Position sensing for a scissor lift: a proximity switch with an M12 x 1 thread stands upright and looks up at a steel collar that passes over it. The collar travels horizontally, parallel to a vertical hull wall. The switch's axis is 52 mm from that wall. Its range is 4 mm, and its face is set 2 mm under the collar.

Two nuts, 17 mm across flats, clamp the switch and set its height. The switch point must also be adjustable by about 4 mm each way along the collar's travel, because near the top of the lift each millimetre there means 2.4 mm at the deck. The wall is 4 mm mild steel, welded and painted. The switch weighs 40 g and the vehicle shakes. Each machine has two of these points, so 240 a year.

A light switch on a shaking wall needs a stiff shelf, not a strong one. This is a flat plate of 4 mm mild steel, 72 x 44 mm, laser-cut and welded to the wall by one 44 mm edge. A plate that stands square to the wall needs no bend.

The switch sits 52 mm out. A slot 12.4 mm wide clears its thread, and its 8 mm between centres lies along the collar's travel. That gives 4 mm of adjustment each way, or about 10 mm at the raised deck. Height is set with the two nuts, so the slot handles only one direction.

Around the slot, 11.8 mm of plate is left at each end and 13.8 mm beyond the switch, so the 17 mm nuts bear on both sides wherever it is set. The bracket is painted with the hull.

The part in FreeCAD (millimetres):

```python
"""Sensor bracket."""

import FreeCAD as App
import Part
from FreeCAD import Vector

BODY_W = 700
PANEL_T = 2
RAIL = 30
FRAME_X = BODY_W / 2 - PANEL_T
TUB_X = FRAME_X - RAIL
SIDE_T = 4
TUB_IN = TUB_X - SIDE_T
SENSOR_X = 262
SENSOR_D = 12
BRACKET_T, BRACKET_W, BRACKET_L, BRACKET_SLOT = 4, 44, 72, 8

plate = Part.makeBox(
    BRACKET_L, BRACKET_W, BRACKET_T,
    Vector(TUB_IN - SENSOR_X - BRACKET_L, -BRACKET_W / 2, 0),
)

r = (SENSOR_D + 0.4) / 2
h = BRACKET_SLOT / 2
slot = Part.Wire([
    Part.LineSegment(Vector(r, -h, 0), Vector(r, h, 0)).toShape(),
    Part.Arc(Vector(r, h, 0), Vector(0, h + r, 0), Vector(-r, h, 0)).toShape(),
    Part.LineSegment(Vector(-r, h, 0), Vector(-r, -h, 0)).toShape(),
    Part.Arc(Vector(-r, -h, 0), Vector(0, -h - r, 0), Vector(r, -h, 0)).toShape(),
])

bracket = plate.cut(Part.Face(slot).extrude(Vector(0, 0, BRACKET_T)))

result = bracket
Part.show(result)
```
